A vacuum capacitor is sealed by a pinched copper tube on the side of its copper end cup, and the pinch has an edge only 0.3 mm thick that a knock could open, so it needs a guard. The cup is 82.5 mm in diameter; from its surface the tube has a round foot of 7.35 mm diameter and 2 mm height, then rises to a flattened end 6.6 mm wide at 9 mm. The guard goes on after the vessel is sealed, when no more brazing is possible, and must stand in the 15 mm split of a band clamp that carries 45 A at 13.56 MHz, rise no more than 18 mm, and stay on from −20 to 87 °C, on 1,000 capacitors a year.

Since the guard comes after the last hot step, it is glued on with epoxy. I turn it from copper: it expands with the cup, so temperature doesn't shear the glue, and it isn't magnetic, so the clamp's field heats it little. It is silver plated.

A 7.4 mm bore fits over the tube's round foot, which centres the cap and keeps it 0.4 mm a side from the flattened end. The bore is 9.5 mm deep and clears the pinch by 0.5 mm, so a knock on the cap doesn't land on the edge.

The body is 9 mm across, with a 0.8 mm wall, and 13 mm high with a domed end. It widens to an 11.5 mm foot for more glue area, which still leaves 1.75 mm a side in the clamp's split. The foot is flat and the cup is round, so the epoxy fills up to 0.4 mm at its sides.

CAD program (OpenSCAD, mm):

```openscad
// Side stub. The cap that guards the pinched end of the exhaust tube.

$fn = 96;

CHAMFER = 0.5;
STUB_D = 9;
STUB_L = 13;
STUB_FOOT_D = 11.5;
STUB_FOOT_L = 2;
STUB_FOOT_FILLET = 2;
STUB_BORE = 7.4;
STUB_DEPTH = 9.5;
eps = 0.01;

top_fillet = STUB_D / 2 - CHAMFER;
// angle between the foot's slope and the stub's wall
foot_angle = atan2((STUB_FOOT_D - STUB_D) / 2, STUB_FOOT_L - CHAMFER);

function arc(centre, r, from, to, steps = 24) = [
    for (i = [0:steps])
        let (a = from + (to - from) * i / steps)
            centre + r * [cos(a), sin(a)]
];

// The sketch of the round piece, as (radius, z).
module half_section() {
    polygon(concat(
        [[0, 0], [STUB_FOOT_D / 2, 0], [STUB_FOOT_D / 2, CHAMFER]],
        arc([STUB_D / 2 + STUB_FOOT_FILLET,
             STUB_FOOT_L + STUB_FOOT_FILLET * tan(foot_angle / 2)],
            STUB_FOOT_FILLET, 180 + foot_angle, 180),
        arc([STUB_D / 2 - top_fillet, STUB_L - top_fillet], top_fillet, 0, 90),
        [[0, STUB_L]]
    ));
}

difference() {
    rotate_extrude() half_section();
    translate([0, 0, -eps]) cylinder(d = STUB_BORE, h = STUB_DEPTH + eps);
}
```
